Please design a two-blade propeller that turns anticlockwise, seen from above, on a heavy-lift drone.

- Seat: the motor's flat top, 22 mm across. A 3.94 mm pilot stands 3.4 mm up in its centre. Two M3 threads lie 12 mm apart, across the centre. A flat metal plate clamps the hub from above and must not touch the pilot.
- Room: the next rotor's axis is 490 mm away, with an equal disc. Keep at least 20 mm between the discs.
- Duty: about 26 N of lift at 4,700 rpm in hover, and 45 to 50 N at 6,200 rpm for short bursts. The motor gives 1.4 N m at most.

Larger discs need less power, so use the room. Rain, dust and sun are normal. It must be cheap to replace. We need 600 a year, plus spares.

Two 20 mm-clear discs on axes 490 mm apart allow a radius of 235 mm; I use 233. The blades are twisted and cambered, which is slow to mill 600 times a year, so they are moulded in PA6-GF30.

The chord is widest at 90 mm radius, 44 mm, or 42 mm seen from above. The blade angle falls from 21° near the root to 6.5° at the tip, for a pitch of about 165 mm over the outer blade. The trailing edge is round and 0.9 mm thick so that the nylon fills it; a finer edge would be more efficient.

At 6,200 rpm each 25 g blade pulls outward with about 1.1 kN, or some 14 MPa at the drilled hub. The blades rise 9.5 mm to the tip, so this pull bends them down against the lift.

The hub is 4.4 mm thick, which keeps the clamp plate 1 mm above the pilot. Its 4 mm centre hole and two 3.2 mm screw holes are drilled after moulding, which also removes the sprue.

The model, in CadQuery:

```python
"""CCW propeller."""

import math
import cadquery as cq

prop_r, prop_hub_d, prop_hub_h, prop_pilot, prop_screw_pitch = 233, 20, 4.4, 4, 12
prop_hole_d = 3.2
blade_rows = [(0, 12, -12, 4.4, 0, 0), (12, 12, -12, 4.4, 0, 0), (30, 11.5, -12.5, 4.4, 13, 1), (50, 13, -20, 4.2, 21, 2.5),
              (70, 14, -26, 3.8, 20, 3.5), (90, 14.5, -27.5, 3.4, 16.5, 4.2), (120, 14.5, -25, 3, 12.5, 5.5), (150, 14, -21, 2.6, 10, 7),
              (180, 13, -17, 2.2, 8.5, 8), (210, 10.5, -12.5, 1.8, 7, 9), (prop_r, 8, -8.5, 1.5, 6.5, 9.5)]
blade_edge = 0.9  # the round trailing edge, as thick as the nylon needs to fill it

prop_holes = [(-prop_screw_pitch / 2, 0), (prop_screw_pitch / 2, 0)]


def blade_row(r):
    """The blade's sizes at any radius, on smooth curves through blade_rows."""
    rates = [[(v - u) / (b[0] - a[0]) for u, v in zip(a, b)] for a, b in zip(blade_rows, blade_rows[1:])]
    slopes = [rates[0], *([2 * p * q / (p + q) if p * q > 0 else 0 for p, q in zip(a, b)] for a, b in zip(rates, rates[1:])), rates[-1]]
    k = max(i for i, row in enumerate(blade_rows[:-1]) if row[0] <= r)
    h = blade_rows[k + 1][0] - blade_rows[k][0]
    t = (r - blade_rows[k][0]) / h
    return [(1 + 2 * t) * (1 - t) ** 2 * a + t * (1 - t) ** 2 * h * p + t * t * (3 - 2 * t) * b + t * t * (t - 1) * h * q
            for a, b, p, q in zip(blade_rows[k], blade_rows[k + 1], slopes[k], slopes[k + 1])]


def blade_section(x, hand):
    """Back and face of the blade at x: an oval at the hub that becomes a cambered aerofoil. hand is 1 for anticlockwise."""
    _, lead, trail, thick, angle, rise = blade_row(abs(x))
    foil = min(max((abs(x) - prop_hub_d / 2) / 50, 0), 1)
    foil = foil * foil * (3 - 2 * foil)
    way = hand * (1 if x >= 0 else -1)
    # share of the chord, half thickness of the oval and of the aerofoil, camber, share of the round edge
    shape = [(0, 0, 0, 0, 0), (0.003, 0.55, 0, 0, 1), (0.03, 0.85, 0.3, 0.15, 0.2), (0.35, 1.17, 0.95, 1.35, 0),
             (0.65, 1.17, 1.6, 1.5, 0), (0.97, 0.85, 0.9, 0.15, 0), (0.997, 0.55, 0.45, 0, 0.4), (1, 0, 0, 0, 0)][::way]
    edges = []
    for side in (1, -1):
        points = []
        for u, oval, aerofoil, camber, edge in shape:
            y = trail + u * (lead - trail)
            half = thick / 2 * (oval + foil * (aerofoil - oval)) + foil * edge * blade_edge
            z = y * math.tan(math.radians(angle)) + foil * camber * 0.045 * (lead - trail) + side * half
            points.append(cq.Vector(x, way * y, prop_hub_h / 2 + rise + z))
        edges.append(cq.Edge.makeBezier(points))
    return cq.Wire.assembleEdges(edges)


def blades(hand):
    return cq.Workplane(obj=cq.Solid.makeLoft([blade_section(prop_r * k / 20, hand) for k in range(-20, 21)]))


def prop_hub():
    """The boss, drafted both ways from its middle."""
    r = prop_hub_d / 2
    return (
        cq.Workplane("XZ")
        .polyline([(0, 0), (r - 0.15, 0), (r, prop_hub_h / 2), (r - 0.15, prop_hub_h), (0, prop_hub_h)])
        .close()
        .revolve(360, (0, 0, 0), (0, 1, 0))
    )


hand = 1

holes = (
    cq.Workplane("XY")
    .circle(prop_pilot / 2)
    .pushPoints(prop_holes)
    .circle(prop_hole_d / 2)
    .extrude(prop_hub_h)
)

result = blades(hand).union(prop_hub()).cut(holes)
```
